Where a servo's lead leaves its case, it needs something that stops a tug from reaching the solder joints and stops the wires from kinking at the wall. The lead is three 1.5 mm wires side by side, 4.5 × 1.5 mm in all, and it flexes each time the joint swings.

Take the outside of the end wall as datum, with the lead's centre line as axis. The wall is 1.2 mm thick. Its opening is 5.8 mm wide and 3.2 mm high once the case is closed; the case closes over it in the direction of the height. Inside there is room for 4 mm of depth and 11 mm of width. Outside, a moving bracket passes 16 mm from the wall.

The lead can be threaded through before it is soldered. Indoor use, 50,000 a year.

The part must grip and bend, so it is moulded in soft TPE. The neck is 3.6 mm high for an opening of 3.2 mm, so closing the case squeezes it by 0.4 mm onto the wires. The groove is 1.3 mm long for the 1.2 mm wall. A 7 × 4.2 mm flange inside and a 6.2 × 3.8 mm collar outside are both larger than the opening, so the relief itself can't slip through either way.

By itself it would let the wires slide, for only the squeeze holds them. 0.4 mm off 2.1 mm of TPE is 19%, or about 1 MPa at a modulus of 5 MPa. On two faces of 4.5 × 1.2 mm, with friction of 0.5, that holds about 5 N, and perhaps 10 N since the wall hems the rubber in. A hand pulls harder, and the solder joints would then take the rest. So the lead gets a stop: a bead of UV-curing adhesive round all three wires, 2 mm long and at least 7 × 4 mm, set against the inner flange before soldering. It is larger than the opening both ways, so the wall holds it even when the soft flange gives. With the flange it takes 3.1 mm of the 4 mm of depth. It grips 10.7 mm of outline over 2 mm of length, or 21 mm²; at a cautious 2 MPa on PVC insulation that holds about 40 N, more than the 30 N with which the cords of light appliances are usually tested. The flange and the play in the groove can let the bead move by 1.1 mm, so the wires are soldered with 2 mm of slack behind it. The bead is put on the lead at assembly, so the model, which is of the moulded part alone, doesn't have it.

Beyond the collar and a 7 × 4.6 mm flange, the body tapers over 4 mm to 5.8 × 2.8 mm. It gets more flexible toward its tip and spreads the bend. It ends 6.4 mm from the wall, well short of the bracket.

The wires share one closed slot of 4.5 × 1.5 mm, made by a side core. The mould parts through the plane of the wires.

The model, in build123d:

```python
"""Strain relief. Origin on the end face of the case; the lead runs along x."""

from build123d import *

AXIS_IN = 10  # the slot is cut this far to each side of the origin, past both ends of the part
WALL = 1.2
WIRE_D = 1.5
RELIEF_NECK, RELIEF_INNER, RELIEF_COLLAR, RELIEF_FLANGE, RELIEF_TIP = (5.8, 3.2), (7, 4.2), (6.2, 3.8), (7, 4.6), (5.8, 2.8)  # wide, high
RELIEF_INNER_L, RELIEF_COLLAR_L, RELIEF_FLANGE_L, RELIEF_TAPER_L = 1, 1.1, 1.3, 4  # the lead's stop, a 2 mm bead of adhesive, is set against the inner flange
RELIEF_R, RELIEF_STEP = 0.5, 0.5
RELIEF_GROOVE = WALL + 0.1
RELIEF_SQUEEZE = 0.4  # the neck is this much higher than its notch, so that the closed case grips the lead

outward = Plane((0, 0, 0), x_dir=(0, 1, 0), z_dir=(-1, 0, 0))
neck = (RELIEF_NECK[0], RELIEF_NECK[1] + RELIEF_SQUEEZE)
with BuildPart() as relief:
    for start, length, size in ((-RELIEF_GROOVE - RELIEF_INNER_L, RELIEF_INNER_L, RELIEF_INNER), (-RELIEF_GROOVE, RELIEF_GROOVE, neck),
                                (0, RELIEF_COLLAR_L, RELIEF_COLLAR), (RELIEF_COLLAR_L, RELIEF_FLANGE_L, RELIEF_FLANGE)):
        with BuildSketch(outward.offset(start)):
            RectangleRounded(*size, RELIEF_R)
        extrude(amount=length)
    with BuildSketch(outward.offset(RELIEF_COLLAR_L + RELIEF_FLANGE_L)):
        RectangleRounded(*(size - RELIEF_STEP for size in RELIEF_FLANGE), RELIEF_R)
    with BuildSketch(outward.offset(RELIEF_COLLAR_L + RELIEF_FLANGE_L + RELIEF_TAPER_L)):
        RectangleRounded(*RELIEF_TIP, RELIEF_R)
    loft(ruled=True)
    with BuildSketch(outward):
        SlotOverall(3 * WIRE_D, WIRE_D)
    extrude(amount=AXIS_IN, both=True, mode=Mode.SUBTRACT)

result = relief.part
```
